Two AAA cells lie side by side, pointing opposite ways, and have to be joined in series at one end. The joining piece must also supply the spring pressure for the first cell.

It mounts on a plastic wall, from above and without tools. Datum: middle of the wall's top edge; y runs along the wall. The wall is 2.0 mm thick at the top and about 2.25 mm at 6.5 mm depth, with a rounded top. Cheeks on the side away from the cells stand 4.1 mm apart, centred on y = 0.

Both cell axes are 3.75 mm below the top. The first cell, at y = −11, shows its minus face 3.5 mm from the wall's middle plane; the face may be recessed, and the cell can move 0.6 mm closer. The second, at y = +8, has its 3.7 mm plus pole 1.2 mm from that plane, with a rib behind it.

Current 0.9 A; 3,000 pieces a year.

One strip does three jobs: clip, spring and conductor. Spring steel 0.2 mm thick is laser-cut, bent and nickel-plated.

In the middle a saddle 4 mm wide straddles the wall. Its 2.0 mm gap clamps on the thicker foot, and two barbs on the far leg bite into the cheeks. Toward the second cell a straight arm reaches y = 9.9 mm, just past the far edge of the plus pole, where the rib backs it.

Toward the first cell a wing 10.2 mm long leans out at 13°, which brings its tip 10.2 × sin 13° = 2.3 mm forward, to the minus face. It narrows from 5 to 3 mm, so the tip enters a recessed pole. That is its position with a cell in; it is formed further out to give pressure. Each millimetre of deflection adds about 1.7 N, and 6 × 1.7 × 10.2 / (5 × 0.2²) = 520 MPa at the root, which is why soft strip won't do.

The model, in FreeCAD:

```python
"""Bridge contact."""

import math
import FreeCAD as App
import Part
from FreeCAD import Vector

STRIP = 0.2
CLIP_BEND = 0.8
CLIP_GAP = 2
CLIP_WIDE = 4
CLIP_LEG = 6.5
WING_ROOT = 2.3
WING_LONG = 10.2
WING_WIDE = 5
WING_TIP = 3
WING_BEND = 1
WING_ANGLE = 13
BRIDGE_ARM = 9.9
CLIP_BARB = (0.3, 1.5)
WING_RISE = WING_LONG * math.sin(math.radians(WING_ANGLE))


def prism(points, direction):
    return Part.Face(Part.makePolygon(points + points[:1])).extrude(direction)


def rounded_block(grow):
    half = CLIP_GAP / 2 + grow
    block = Part.makeBox(2 * half, CLIP_WIDE, CLIP_LEG + grow, Vector(-half, -CLIP_WIDE / 2, -CLIP_LEG))
    edges = [e for e in block.Edges
             if abs(e.CenterOfMass.z - grow) < 1e-6 and abs(abs(e.CenterOfMass.x) - half) < 1e-6]
    return block.makeFillet(CLIP_BEND + grow, edges)


def make_plus_contact():
    """A strip bent over its wall, whose top is at the origin; two barbs hold its back leg."""
    clip = rounded_block(STRIP).cut(rounded_block(0))
    barbs = prism([Vector(CLIP_GAP / 2, side * (CLIP_WIDE / 2 + out), up - CLIP_LEG)
                   for side, out, up in ((1, 0, 0), (1, *CLIP_BARB), (-1, *CLIP_BARB), (-1, 0, 0))],
                  Vector(STRIP, 0, 0))
    return clip.fuse(barbs).removeSplitter()


arm = BRIDGE_ARM

x, middle = -CLIP_GAP / 2 - STRIP / 2, WING_WIDE / 2 - CLIP_LEG
tip = Vector(x - WING_RISE, -WING_ROOT - WING_LONG * math.cos(math.radians(WING_ANGLE)), -CLIP_LEG)

# The strip's outline, with the bend between the wing and the arm
bend = WING_BEND + STRIP / 2
center = Vector(x - bend, -WING_ROOT + bend * math.tan(math.radians(WING_ANGLE / 2)), -CLIP_LEG)
inner, outer = WING_BEND, WING_BEND + STRIP


def across(angle):
    return Vector(math.cos(math.radians(angle)), -math.sin(math.radians(angle)), 0)


def bend_arc(radius):
    return Part.Arc(*[center + across(angle) * radius for angle in (0, WING_ANGLE / 2, WING_ANGLE)]).toShape()


side_step = across(WING_ANGLE) * (STRIP / 2)
wing_end = Part.makePolygon([center + across(WING_ANGLE) * inner, tip - side_step,
                             tip + side_step, center + across(WING_ANGLE) * outer])
arm_end = Part.makePolygon([center + across(0) * outer, Vector(x + STRIP / 2, arm, -CLIP_LEG),
                            Vector(x - STRIP / 2, arm, -CLIP_LEG), center + across(0) * inner])
outline = Part.Wire(wing_end.Edges + [bend_arc(outer)] + arm_end.Edges + [bend_arc(inner)])
contact = Part.Face(outline).extrude(Vector(0, 0, WING_WIDE))

# The wing tapers to its tip
taper = prism([Vector(0, y, middle + side * wide / 2)
               for side in (-1, 1)
               for y, wide in ((tip.y - 0.1, WING_TIP), (-WING_ROOT - 1, WING_WIDE), (arm, WING_WIDE))[::-side]],
              Vector(-5, 0, 0))
contact = contact.common(taper)
contact = contact.fuse(make_plus_contact()).removeSplitter()

result = contact
Part.show(result)
```
